Two 6002 bearings (15 × 32 × 9 mm) carry a robot's drive axle and need a housing on its wheel arm. Distances run outward from the arm's outboard face. The arm is 25 mm thick with a 50 mm through bore, of which a gearhead pilot fills the inboard 3 mm. Behind the arm, that gearhead has four M5 threads on a 70 mm circle at 45°. The axle's 19 mm collar faces inward at 25 mm and stops the outer bearing's inner ring. Two spacers 15 mm long, one between the outer rings and one between the inner rings, keep the bearings apart. The wheel's centre plane is at 40 mm. Its rim begins at 20 mm and is hollow inside a 112 mm diameter, as far as its web at 31 mm. The wheel may take 700 N radially. It works in warehouse dust, and 50 are needed a year.

The wheel overhangs, so the bearings should sit far out and well apart. The housing reaches into the hollow wheel with a 42 mm nose that ends at 28 mm, 3 mm short of the web. Inward, a 13 mm spigot of 49.96 mm diameter enters the arm's bore and centres the housing.

The bearing centres are 24 mm apart, so 700 N puts 700 × 43.5 / 24 = 1,270 N on the outer one. Its static rating is about 2,850 N.

I turn it from 6061-T6 bar. Spigot, mounting face and the 32 mm bearing bore are cut in one chucking, which keeps them true to each other. The bearings enter from the arm's side against a 3 mm lip at the nose; a groove near the inner end takes a retaining ring. The 8 mm flange has four 5.5 mm holes, for long screws that pass through the arm into the gearhead. The lip's 28 mm opening clears the turning collar. That leaves a 4.5 mm gap all round with no seal in it, so warehouse dust gets to the outer bearing, and an open 6002 would wear early. So I order both bearings as 6002-2RS, which are sealed on both sides and have the same size.

The part in FreeCAD (millimetres):

```python
"""Bearing housing. z = 0 is the face on the rocker; the bearings go in from that side, against the lip."""

import math

import FreeCAD as App
import Part
from FreeCAD import Vector

ROCKER_X, ROCKER_T, ROCKER_R = 105, 25, 41
GEAR_PILOT = 50
GEAR_PCD = 70
BEARING_D = 32  # 6002-2RS, sealed against the dust that passes the lip
BEARING_X, SHOULDER_D, BORE_GROOVE = (122, 146), 28, (33.7, 1.3)  # DIN 472 groove
LEAD = 0.5
HOUSING_FLANGE, HOUSING_NOSE, HOUSING_L = 8, 42, 28
SPIGOT_D, SPIGOT_L = GEAR_PILOT - 0.04, 13
COLLAR_X = 155
HOUSING_CLIP, HOUSING_LIP = (x - ROCKER_X - ROCKER_T for x in (BEARING_X[0], COLLAR_X))
M5 = 5.5


def turned(*profile):
    """A solid of revolution about z through (radius, z)."""
    points = [Vector(r, 0, z) for r, z in profile]
    face = Part.Face(Part.makePolygon(points + points[:1]))
    return face.revolve(Vector(0, 0, 0), Vector(0, 0, 1), 360)


def ring(bore, outside, z0, z1):
    return turned((bore / 2, z0), (outside / 2, z0), (outside / 2, z1), (bore / 2, z1))


spigot, tail, lip, bore, nose = SPIGOT_D / 2, -SPIGOT_L, HOUSING_LIP, BEARING_D / 2, HOUSING_NOSE / 2
part = turned((bore + LEAD, tail), (spigot - LEAD, tail), (spigot, tail + LEAD), (spigot, 0), (ROCKER_R, 0), (ROCKER_R, HOUSING_FLANGE), (nose, HOUSING_FLANGE),
              (nose, HOUSING_L - 1), (nose - 1, HOUSING_L), (SHOULDER_D / 2, HOUSING_L), (SHOULDER_D / 2, lip), (bore, lip), (bore, tail + LEAD))
part = part.cut(ring(SHOULDER_D, BORE_GROOVE[0], HOUSING_CLIP - BORE_GROOVE[1], HOUSING_CLIP))
for angle in (45, 135, 225, 315):
    a = math.radians(angle)
    position = Vector(GEAR_PCD / 2 * math.cos(a), GEAR_PCD / 2 * math.sin(a), -1)
    part = part.cut(Part.makeCylinder(M5 / 2, HOUSING_FLANGE + 2, position))

result = part
Part.show(result)
```
